A servo motor's shaft gives 4.4 N m peak at an 11 × 23 mm keyed end, which also bears 740 N radially at its middle and 260 N axially. Stations count rearwards from the flange face, where that end stops: a bearing of 15 mm bore sits from 10.75 to 23.75 mm, a rotor pack of 15 mm bore from 30.5 to 97.5 mm, driven by two opposite 3 × 3 × 36 mm keys centred at 64 mm, and a bearing of 12 mm bore from 114 to 122 mm. Behind it follow a 4 mm spacer, a resolver of 10 mm bore from 126 to 142 mm with a 2 mm key, and an M8 × 1 nut 9.4 mm high that clamps the row with 5 kN; 10,000 shafts are needed a year.

C45 bar is turned from both ends, milled for its keys and ground on all seats between the same centres, so that they run true to each other.

The diameters fall rearwards from a 21.4 mm collar, so the rotor pack, bearing and resolver all slide on from the tail. The collar stops the pack and the front bearing. Its 15.01 mm journal and the rear one's 12.01 mm give a light press fit. Undercuts at both shoulders let the rings seat squarely.

Bending reaches 65 MPa where the 11 mm end meets the journal (740 × 11.5 = 8.5 N m) and 66 MPa in the front bearing's undercut, which C45 bears. The nut's 5 kN puts 150 MPa on the 6.5 mm thread relief.

The pack's seat is 14.96 mm, which leaves 0.04 mm for retaining compound. Its two keyways lie opposite each other and so balance. The drive end has an M4 centre thread for drawing on a pulley.

The model, in build123d:

```python
"""Shaft."""

import math
from build123d import *

DRAFT = 1.5
DRILL_POINT = 140
FRONT_BEARING_BORE = 15
FRONT_BEARING_W = 13
FRONT_CLIP_AT = 6
FRONT_CLIP_T = 1.75
SUPPORT_T = 1
WAVE_H = 2
SUPPORT_AT = FRONT_CLIP_AT + FRONT_CLIP_T
WAVE_AT = SUPPORT_AT + SUPPORT_T
FRONT_BEARING_AT = WAVE_AT + WAVE_H
STACK_L = 60
STACK_AT = 34
STACK_MIDDLE_AT = STACK_AT + STACK_L / 2
CORE_BORE = 15
BALANCE_T = 3.5
BOND_GAP = 0.04  # on the diameter, for the retaining compound under cores and balance rings
CORE_KEY_W = 3
CORE_KEY_L = 36
CORE_KEY_FLOOR = 5.7
REAR_BEARING_BORE = 12
REAR_BEARING_W = 8
REAR_BEARING_AT = 114
SPACER_L = 4
REAR_BEARING_END_AT = REAR_BEARING_AT + REAR_BEARING_W
RESOLVER_BORE = 10
RESOLVER_L = 16
RESOLVER_KEY_W = 2
RESOLVER_KEY_L = 12
RESOLVER_KEY_FLOOR = 3.8
RESOLVER_AT = REAR_BEARING_END_AT + SPACER_L
NUT_AT = RESOLVER_AT + RESOLVER_L
END_D, END_L = 11, 23
KEY_W, KEY_L, KEY_DEEP, KEY_FROM = 4, 18, 2.5, 2
KEY_FIT = 0.02  # keyways P9
CENTRE_D = 6.7
CENTRE_THREAD, CENTRE_CORE, CENTRE_TAP, CENTRE_DRILL = 4, 3.3, 10, 13
COLLAR_D, JOURNAL_FIT, TAIL_FIT = 21.4, 0.01, 0.02  # the shoulders' faces reach 20.8 for the 6302 and 14.5 for the 6001
UNDERCUT_L, UNDERCUT_DEEP, UNDERCUT_ANGLE = 2, 0.2, 15  # DIN 509 E at both bearing shoulders
THREAD_D = 8
RELIEF_D = 6.5
RELIEF_L = 2
SHAFT_END_AT = 153.5
REAR_CENTRE_D = 3.2
COLLAR_AT = FRONT_BEARING_AT + FRONT_BEARING_W
CORE_SEAT_AT = STACK_AT - BALANCE_T
TAIL_AT, THREAD_AT = RESOLVER_AT - 0.3, NUT_AT - 0.5
SHAFT_STEPS = [  # diameter, from, to
    (END_D, -END_L, 0),
    (FRONT_BEARING_BORE + JOURNAL_FIT, 0, COLLAR_AT),
    (COLLAR_D, COLLAR_AT, CORE_SEAT_AT),
    (CORE_BORE - BOND_GAP, CORE_SEAT_AT, REAR_BEARING_AT),
    (REAR_BEARING_BORE + JOURNAL_FIT, REAR_BEARING_AT, TAIL_AT),
    (RESOLVER_BORE - TAIL_FIT, TAIL_AT, THREAD_AT),
    (THREAD_D, THREAD_AT, SHAFT_END_AT),
]
SHAFT_CHAMFERS = [0.5, 0.3, 0.3, 0.2, 0.3, 0.3, 0.7]  # on the free edge of each step
KEYWAYS = [  # width, length, middle, floor above the axis, turn about it
    (KEY_W - KEY_FIT, KEY_L, KEY_FROM + KEY_L / 2 - END_L, END_D / 2 - KEY_DEEP, 0),
    *[(CORE_KEY_W - KEY_FIT, CORE_KEY_L, STACK_MIDDLE_AT, CORE_KEY_FLOOR, turn) for turn in (0, 180)],
    (RESOLVER_KEY_W - KEY_FIT, RESOLVER_KEY_L, RESOLVER_AT + RESOLVER_L / 2, RESOLVER_KEY_FLOOR, 0),
]


def slope(length, angle=DRAFT):
    return length * math.tan(math.radians(angle))


def half_section(points):
    """The sketch for a revolve about z, from (radius, z) or (radius, z, corner radius)."""
    with BuildSketch(Plane.XZ) as section:
        Polygon(*[p[:2] for p in points], align=None)
        for r, z, radius in [p for p in points if len(p) == 3]:
            fillet(section.vertices().sort_by_distance((r, z, 0))[0], radius)
    return section.sketch


def blind_hole(d, deep, thread=0, thread_deep=0):
    """A drilled hole from z = 0 down, ending in the drill's point; its thread is drawn at the major diameter."""
    mouth = [(thread / 2, 0), (thread / 2, -thread_deep), (d / 2, -thread_deep)] if thread else [(d / 2, 0)]
    with BuildPart() as hole:
        revolve(half_section([(0, 0), *mouth, (d / 2, -deep), (0, -deep - slope(d / 2, 90 - DRILL_POINT / 2))]))
    return hole.part


def shaft_outline():
    """(radius, z) from the drive end to the tail, without grooves; each step is chamfered on the side away from the collar."""
    points = []
    for (d, start, end), c in zip(SHAFT_STEPS, SHAFT_CHAMFERS):
        r = d / 2
        points += [(r - c, start), (r, start + c)] if start <= COLLAR_AT else [(r, start)]
        points += [(r, end - c), (r - c, end)] if start >= COLLAR_AT else [(r, end)]
    return points


def undercut(bore, shoulder, way):
    """(radius, z) from a bearing's journal down, along and up its shoulder; way: +1 if the journal lies behind the shoulder."""
    r = (bore + JOURNAL_FIT) / 2
    ramp = slope(UNDERCUT_DEEP, 90 - UNDERCUT_ANGLE)
    return [(r + UNDERCUT_DEEP, shoulder + way * (UNDERCUT_L + ramp)), (r - UNDERCUT_DEEP, shoulder + way * (UNDERCUT_L - ramp)), (r - UNDERCUT_DEEP, shoulder), (r + UNDERCUT_DEEP, shoulder)]


cone = slope((CENTRE_D - CENTRE_CORE) / 2, 60)
with BuildPart() as shaft:
    revolve(half_section([(0, -END_L), *shaft_outline(), (REAR_CENTRE_D / 2, SHAFT_END_AT), (0, SHAFT_END_AT - slope(REAR_CENTRE_D / 2, 60))]))
    revolve(half_section([(RELIEF_D / 2, THREAD_AT), (COLLAR_D, THREAD_AT), (COLLAR_D, THREAD_AT + RELIEF_L), (RELIEF_D / 2, THREAD_AT + RELIEF_L)]), mode=Mode.SUBTRACT)  # thread relief
    for outline in (undercut(FRONT_BEARING_BORE, COLLAR_AT, -1), undercut(REAR_BEARING_BORE, REAR_BEARING_AT, 1)):
        revolve(half_section(outline), mode=Mode.SUBTRACT)
    with Locations(Plane.YX.offset(END_L)):
        add(blind_hole(CENTRE_CORE, CENTRE_DRILL, CENTRE_THREAD, CENTRE_TAP), mode=Mode.SUBTRACT)
        Cone(CENTRE_CORE / 2, CENTRE_D / 2, cone, align=(Align.CENTER, Align.CENTER, Align.MAX), mode=Mode.SUBTRACT)
    for width, length, middle, floor, turn in KEYWAYS:
        with BuildSketch(Plane.XZ.rotated((0, 0, turn)).offset(-floor)):
            with Locations((0, middle)):
                SlotOverall(length, width, rotation=90)
        extrude(amount=-width, mode=Mode.SUBTRACT)

result = shaft.part
```
